Front shell of a toy robot's torso, 100,000 a year. Datum: x from the middle, z above the floor, d forward of the seam with the back shell.

- Back shell: rim 90 mm wide at the waist, 109 at z 300; six 2.6 mm screws from behind meet yours at (±30, 229) d 22, (±42.5, 280) d 18, (±34, 319) d 10.
- Shoulders, z 297: 14 mm hubs pass at x ±51; 16 mm cranks turn at x ±28.6; 45 mm arm tops swing outside x ±52.
- Neck: 20 mm, with a 2 mm friction ring at z 318.5.
- Pelvis neck: 54 wide, from d -17 to d 24, gripped at z 214.
- Boards: holes (±19, 243.5 ±17) d 35; (±13, 286) d 36.
- Chest panel: screws (±10, 249) d 41, (0, 311) d 35.5; button 16 mm at z 274; three 8 mm ports at z 299, pitch 10.
- Six glued colour strips.

Arms get pulled with 30 N.

Hubs, cranks, neck and pelvis all have to be captured, yet the robot must open again. The seam therefore runs through the shoulder and neck axes. This shell carries half of every bore and closes over parts already lying in the back.

It is moulded in ABS with 1.9 mm walls. Bosses, ribs and half bores all face the seam, so one core forms them. The hubs get 14.25 mm bores in flat walls behind 52 mm cups, which clear the 45 mm arm tops. The cranks turn in 2 mm ribs bored to 16.2 mm. Both boards screw to bosses in this half and can be wired before closing.

The panel's screws enter from inside, so none shows on the chest. The strips lie in recesses 0.6 mm deep, which stop short of the seam because the mould could not form them there. The flank vents run out to the seam and need no slides.

CAD program (CadQuery, mm):

```python
"""Torso front, drawn with the seam on Z = 0: X is the brief's x, Y its z above the floor, and Z its d."""

import math
import cadquery as cq

WALL = 1.9
DRAFT = 1.5
PIN_DRAFT = 0.6  # bosses, ribs and wells
PILOT, BOSS = 2.1, 5.5
HIP = (4, 174)
WAIST_Z = 213.5
WAIST = (27, 28)  # the neck that the torso grips: half width, and depth to the front of the hip axis, which lies 4 behind the seam
SHOULDER_Z = 297
SOCKET_X, SOCKET_D, HUB_D = 52, 52, 14
JOURNAL_X = 27.6
CLUTCH_D = 16
RING_CORD = 2
RING_SQUEEZE = 0.3
TORSO_SCREWS = [((k * x, z), meet) for x, z, meet in ((30, 229, 22), (42.5, 280, 18), (34, 319, 10)) for k in (1, -1)]
BUTTON_Z = 274
BUTTON_D = 16
PORT_Z = 299
PORT_PITCH = 10
PORT_D = 8
PORTS = (-PORT_PITCH, 0, PORT_PITCH)
PANEL_SCREWS = [((10, 249), 41), ((-10, 249), 41), ((0, 311), 35.5)]
MAIN_AT = (243.5, 35)
MAIN_SCREWS = [(19, 17), (-19, 17), (19, -17), (-19, -17)]
CHEST_AT = (286, 36)
CHEST_SCREWS = [(13, 0), (-13, 0)]
COLLAR_Z = 328
NECK_D = 20
NECK_RING_Z = 318.5
TORSO = [(WAIST_Z, (45, 0), (43.5, 24), (39, 38), (29, 46.5), (0, 47.5)), (243, (49, 0), (47.5, 24), (42, 39), (30, 48), (0, 49)), (247, (51, 0), (49.5, 25), (43.5, 40), (30.5, 48.3), (0, 49.2)),
         (275, (53, 0), (51.5, 25), (45, 40), (31, 49.5), (0, 50.5)), (300, (54.5, 0), (53, 25), (46, 38), (31, 47), (0, 48.3)), (316, (53, 0), (52, 18), (45, 30), (31, 39.5), (0, 41)),
         (326, (48.5, 0), (47.5, 12), (42, 22), (30, 28), (0, 29)), (332.5, (40, 0), (39.6, 5), (36.5, 9.5), (28, 11), (0, 11.5))]
STRIPS = {"chest": [(31.3, 240), (34.8, 240), (46, 296), (40.8, 300.5), (32.2, 286.5)], "shoulder": [(44.3, 304.5), (53, 304.5), (53, 335), (46.4, 335), (46.6, 321), (45.2, 314)],
          "collar": [(34.5, 321.5), (39, 321.5), (38.4, 336), (33.9, 336)]}
STRIP_ENDS = {"chest": 20, "shoulder": 10, "collar": 12.5}  # they end short of the seam, where the mould could not form their seats
SHOULDER_EDGE = [(37, 299), (25.8, 312), (20, 320), (13, 324.4), (13, 345), (70, 345), (70, 299)]  # the outer edge of the shoulder strip, seen from the side
RELIEF = 0.8
FLANK_PANEL = [(-3, 247.5, 0), (34, 248.5), (27.5, 263), (23.5, 269.5), (18, 272), (-3, 272.6, 0)]
VENT_Z, VENT_DEEP = (262.8, 266.4), 19  # under each armpit; it runs out to the seam, which the mould needs


def tan(degrees):
    return math.tan(math.radians(degrees))


def both(points):
    """An outline that is symmetric about Y, from its right half."""
    return [*points, *((-x, y) for x, y in reversed(points) if x)]


def arch(y, *points):
    """A row that is symmetric, from the points of its right half."""
    return y, both(points)[::-1]


def moved_in(net, i, j, inset):
    """Point j of row i, moved so that all facets round it move inward by inset."""
    normals = [(net[a + 1][b + 1] - net[a][b]).cross(net[a + 1][b] - net[a][b + 1]).normalized()
               for a in (i - 1, i) for b in (j - 1, j) if 0 <= a < len(net) - 1 and 0 <= b < len(net[0]) - 1]
    free_y, free_z = float(0 < i < len(net) - 1), float(0 < j < len(net[0]) - 1)
    move = cq.Vector(0, inset * ((i == 0) - (i == len(net) - 1)), 0)
    for _ in range(12):
        pull = sum((n * (-inset - n.dot(move)) for n in normals), cq.Vector()) * (1 / len(normals))
        move = move + cq.Vector(pull.x, pull.y * free_y, pull.z * free_z)
    return net[i][j] + move


def section(corners, blend):
    """A half section through its corners, each blended over that length."""
    poles = [corners[0]]
    for before, corner, after in zip(corners, corners[1:], corners[2:]):
        ends = [corner + (p - corner) * min(blend / (p - corner).Length, 0.36) for p in (before, after)]
        poles += [ends[0], corner, ends[1]]
    poles.append(corners[-1])
    joints = [poles[0], *((p + q) * 0.5 for p, q in zip(poles[1:], poles[2:-1])), poles[-1]]
    arcs = [cq.Edge.makeBezier([a, pole, b]) for a, pole, b in zip(joints, poles[1:-1], joints[1:])]
    curve = cq.Wire.assembleEdges(arcs).clean()  # joins the arcs into one smooth edge
    return cq.Wire.assembleEdges([*curve.Edges(), cq.Edge.makeLine(poles[-1], poles[0])])


def evened(net):
    """Rows at even steps, on curves that pass through the given rows and never overshoot them."""
    if len(net) == 2:
        return net
    steps = [max((b[j] - a[j]).Length for j in (0, -1)) for a, b in zip(net, net[1:])]
    rates = [[(q - p) * (1 / h) for p, q in zip(a, b)] for a, b, h in zip(net, net[1:], steps)]
    slopes = [rates[0],
              *([cq.Vector(*(2 * u * v / (u + v) if u * v > 1e-12 else 0.0 for u, v in zip(p.toTuple(), q.toTuple()))) for p, q in zip(a, b)]
                for a, b in zip(rates, rates[1:])),
              rates[-1]]
    out, count = [], 2 * len(net)
    for i in range(count):
        s, k = i * sum(steps) / (count - 1), 0
        while k < len(steps) - 1 and s > steps[k]:
            s, k = s - steps[k], k + 1
        t, h = s / steps[k], steps[k]
        out.append([a * ((1 + 2 * t) * (1 - t) ** 2) + p * (t * (1 - t) ** 2 * h) + b * (t * t * (3 - 2 * t)) + q * (t * t * (t - 1) * h)
                    for a, b, p, q in zip(net[k], net[k + 1], slopes[k], slopes[k + 1])])
    return out


def skin(rows, inset=0.0, blend=6, creases=(), past=1.0):
    """Half a body, lofted along Y through rows and creased at the rows named. It reaches past the parting face, and its ends have draft."""
    net = [[cq.Vector(x, y, z) for x, z in points] for y, points in rows]
    net = [[moved_in(net, i, j, inset) for j in range(len(row))] for i, row in enumerate(net)]
    middle, half, level = (rows[-1][0] + rows[0][0]) / 2, (rows[-1][0] - rows[0][0]) / 2, -(past + inset / 4)

    def wire(row):
        ends = [row[a] + (row[b] - row[a]) * (level / row[b].z) for a, b in ((0, 1), (-1, -2))]
        return section([cq.Vector(p.x, p.y - (p.y - middle) / half * p.z * tan(DRAFT), p.z) for p in (ends[0], *row[1:-1], ends[1])], blend)

    stops = [0, *(k for k, row in enumerate(rows) if row[0] in creases), len(rows) - 1]
    runs = [[wire(row) for row in evened(net[a:b + 1])] for a, b in zip(stops, stops[1:])]
    flanks = [max((f for f in cq.Solid.makeLoft(run, len(run) == 2).Faces() if len(f.Edges()) == 4), key=lambda f: f.Center().z) for run in runs]
    caps = [runs[0][0], runs[-1][-1]]
    rim = [e for f in flanks for e in f.Edges() if abs(e.positionAt(0.5).z - level) < 1e-3]
    lines = [e for w in caps for e in w.Edges() if e.geomType() == "LINE"]
    floor = cq.Face.makeFromWires(cq.Wire.assembleEdges([*rim, *lines]))
    shell = cq.Shell.makeShell([*flanks, floor, *(cq.Face.makeFromWires(w) for w in caps)])
    return cq.Solid.makeSolid(shell).fix()


def outline(points, radius=0, grow=0.0, z=0.0):
    """A closed outline at height z, grown all round, with its corners rounded; a point may bring its own radius."""
    corners = [cq.Vector(p[0], p[1], z) for p in points]
    turn = math.copysign(1, sum(a.cross(b).z for a, b in zip(corners, corners[1:] + corners[:1])))
    pieces = []
    for k, corner in enumerate(corners):
        a, b = (corner - corners[k - 1]).normalized(), (corners[(k + 1) % len(corners)] - corner).normalized()
        out_a, out_b = (cq.Vector(d.y, -d.x, 0) * turn for d in (a, b))
        mitre, convex = (out_a + out_b) * (1 / (1 + a.dot(b))), math.copysign(1, a.cross(b).z * turn)
        r = points[k][2] if len(points[k]) > 2 else radius
        r = max(r + grow * convex, 0.1) if r else 0
        centre = corner + mitre * (grow - r * convex)
        pieces.append([centre + d * (r * convex) for d in (out_a, mitre.normalized(), out_b)])
    edges = []
    for piece, following in zip(pieces, pieces[1:] + pieces[:1]):
        if (piece[0] - piece[2]).Length > 1e-6:
            edges.append(cq.Edge.makeThreePointArc(*piece))
        edges.append(cq.Edge.makeLine(piece[2], following[0]))
    return cq.Wire.assembleEdges(edges)


def prism(points, z0, z1, radius=0, draft=0.0, grow=0.0):
    """An outline extruded from z0 to z1; it narrows on the way by the draft."""
    start = outline(points, radius, grow, z0)
    if not draft:
        return cq.Solid.extrudeLinear(start, [], cq.Vector(0, 0, z1 - z0))
    return cq.Solid.makeLoft([start, outline(points, radius, grow - abs(z1 - z0) * tan(draft), z1)], True)


def box(x0, x1, y0, y1, z0, z1, radius=0, draft=0.0, grow=0.0):
    return prism([(x0, y0), (x1, y0), (x1, y1), (x0, y1)], z0, z1, radius, draft, grow)


def turned(profile, at=(0, 0), along="Z"):
    """A profile of (radius, height) revolved about an axis through at. Along X or Y the axis lies in the parting face, and the seam on the far side."""
    axis, seam = {"X": ((1, 0, 0), (0, 0, -1)), "Y": ((0, 1, 0), (0, 0, -1)), "Z": ((0, 0, 1), (0.6, 0.8, 0))}[along]
    plane = cq.Plane(origin=(*at, 0), xDir=seam, normal=cq.Vector(seam).cross(cq.Vector(axis)))
    return cq.Workplane(plane).polyline(profile).close().revolve(360, (0, 0, 0), (0, 1, 0)).val()


def post(at, d, z0, z1, draft=0.0):
    """A round post, d across at z0, that narrows toward z1 by the draft."""
    return turned([(0, z0), (d / 2, z0), (d / 2 - (z1 - z0) * tan(draft), z1), (0, z1)], at)


def rod(d, a, b, at=(0, 0), along="X"):
    return turned([(0, a), (d / 2, a), (d / 2, b), (0, b)], at, along)


def beyond():
    """All that lies on the other side of the parting face."""
    return box(-500, 500, -500, 500, 0, -200)


def boss(at, tip=0.0, lead=0.25):
    """A tube that stands on the shell's inside and ends at tip above the parting face, with a lead-in and draft."""
    r, lean = PILOT / 2, 60 * tan(PIN_DRAFT)
    return turned([(r + lead, tip), (BOSS / 2 - 0.2, tip), (BOSS / 2, tip + 0.2), (BOSS / 2 + lean, tip + 60), (r - lean, tip + 60), (r, tip + lead)], at)


def rib(x0, x1, y0, y1):
    return box(x0, x1, y0, y1, 0, 60, draft=-PIN_DRAFT)


def hollow(form, room, inside):
    """The half shell between form and room, with all that stands inside it."""
    return form.cut(beyond()).cut(room.cut(*inside))


FACING = cq.Location(cq.Plane(origin=(0, 0, 0), xDir=(0, 0, 1), normal=(-1, 0, 0)))  # the view from the side: x runs forward of the seam, y up


def side_panel(points, x0, x1):
    """The region of a panel that is drawn from the side, between x0 and x1."""
    return prism(points, -x0, -x1, 2.5).moved(FACING)


def torso_skin(inset=0.0):
    return skin([arch(*row) for row in TORSO], inset, 6, (243, 247, 326))


def socket_wall(k, face, half, draft):
    """All that lies outside one face of the flat wall behind a shoulder."""
    return box(k * face, k * 80, SHOULDER_Z - half, SHOULDER_Z + half, -6, 60, draft=draft)


def socket(k):
    """The cup in which a shoulder turns."""
    return rod(SOCKET_D, k * 45, k * 79, (0, SHOULDER_Z)).intersect(socket_wall(k, SOCKET_X - 0.1, 40, PIN_DRAFT))


def torso_form(inset=0.0):
    hood = prism(both([(54.5, 262), (57, 301), (69, 330)]), -5, 40, 0, DRAFT, -inset * 3)
    rings = rod(SOCKET_D + 5 - 2 * inset, -75, 75, (0, SHOULDER_Z)).intersect(hood)
    saddle = box(-31, 31, 324.5, 350, -5, 60, 7, -2, inset)
    collar = turned([(0, 320), (24.5 - inset, 320), (23.5 - inset, 324.5 - inset / 2), (20.5 - inset / 2, COLLAR_Z - 0.6 - inset), (0, COLLAR_Z + 0.6 - inset)], (0, 0), "Y")
    form = torso_skin(inset).fuse(rings).cut(saddle).fuse(collar)
    if inset:
        return form.cut(*(socket_wall(k, SOCKET_X - WALL + 0.1, SOCKET_D / 2 + WALL, -PIN_DRAFT) for k in (1, -1)))
    return form.cut(socket(1), socket(-1))


def torso_notches():
    """Journals for hubs, cranks and neck, the mouth for the pelvis and the vents."""
    half, deep = WAIST[0] + 0.1, WAIST[1] - HIP[0] + 0.1
    neck = turned([(0, 310), (NECK_D / 2 + RING_CORD - RING_SQUEEZE, 310), (NECK_D / 2 + RING_CORD - RING_SQUEEZE, 321), (NECK_D / 2 + 0.1, 322), (NECK_D / 2 + 0.1, 335), (0, 335)], (0, 0), "Y")
    vents = [box(k * 47, k * 58, *VENT_Z, -1, VENT_DEEP, draft=DRAFT) for k in (1, -1)]
    return [*vents, rod(HUB_D + 0.25, -60, 60, (0, SHOULDER_Z)), rod(CLUTCH_D + 0.2, -35, 35, (0, SHOULDER_Z)), neck, box(-half, half, 205, WAIST_Z + 3.5, -1, deep, draft=1)]


def flank_panels():
    raised = torso_skin(-RELIEF)
    return [side_panel(FLANK_PANEL, k * 40, k * 60).cut(socket(k)).intersect(raised) for k in (1, -1)]


def torso_ribs():
    return [*(rib(k * JOURNAL_X, k * (JOURNAL_X + 2), SHOULDER_Z - 11.5, SHOULDER_Z + 11.5) for k in (1, -1)), rib(-15, 15, NECK_RING_Z - 1, NECK_RING_Z + 1)]


def board_bosses(at, holes):
    return [boss((x, at[0] + y), at[1]) for x, y in holes]


def shoulder_edge(grow=0.0):
    return prism(SHOULDER_EDGE, -80, 80, grow=grow).moved(FACING)


def strip_region(name, k=1, grow=0.0):
    region = prism([(k * x, z) for x, z in STRIPS[name]], STRIP_ENDS[name] - grow, 60, 0.8, grow=grow)
    return region.intersect(shoulder_edge(grow)) if name == "shoulder" else region


def chest_holes(grow=0.0):
    return [post((0, BUTTON_Z), BUTTON_D + 0.4 + grow, 44, 60), *(post((x, PORT_Z), PORT_D + 0.3 + grow, 44, 60) for x in PORTS)]


inside = [*torso_ribs(), *(boss(p, meet) for p, meet in TORSO_SCREWS), *board_bosses(MAIN_AT, MAIN_SCREWS), *board_bosses(CHEST_AT, CHEST_SCREWS),
          *(post(p, 8.6, tip - 1.8, 60, -PIN_DRAFT) for p, tip in PANEL_SCREWS)]
torso = cq.Workplane(obj=hollow(torso_form().fuse(*flank_panels()), torso_form(WALL), inside))
for notch in torso_notches():
    torso = torso.cut(cq.Workplane(obj=notch))

strip_floor = torso_skin(0.6)
strips = [strip_region(name, k, 0.1).cut(strip_floor) for name in STRIPS for k in (1, -1)]
wells = [post(p, BOSS + 0.2, tip, 60, -PIN_DRAFT) for p, tip in PANEL_SCREWS]
screw_holes = [post(p, 2.8, tip - 3, tip + 1) for p, tip in PANEL_SCREWS]
for tools in (strips, [*chest_holes(0.4), *wells], screw_holes):
    torso = torso.cut(cq.Workplane().newObject(tools))

result = torso
```
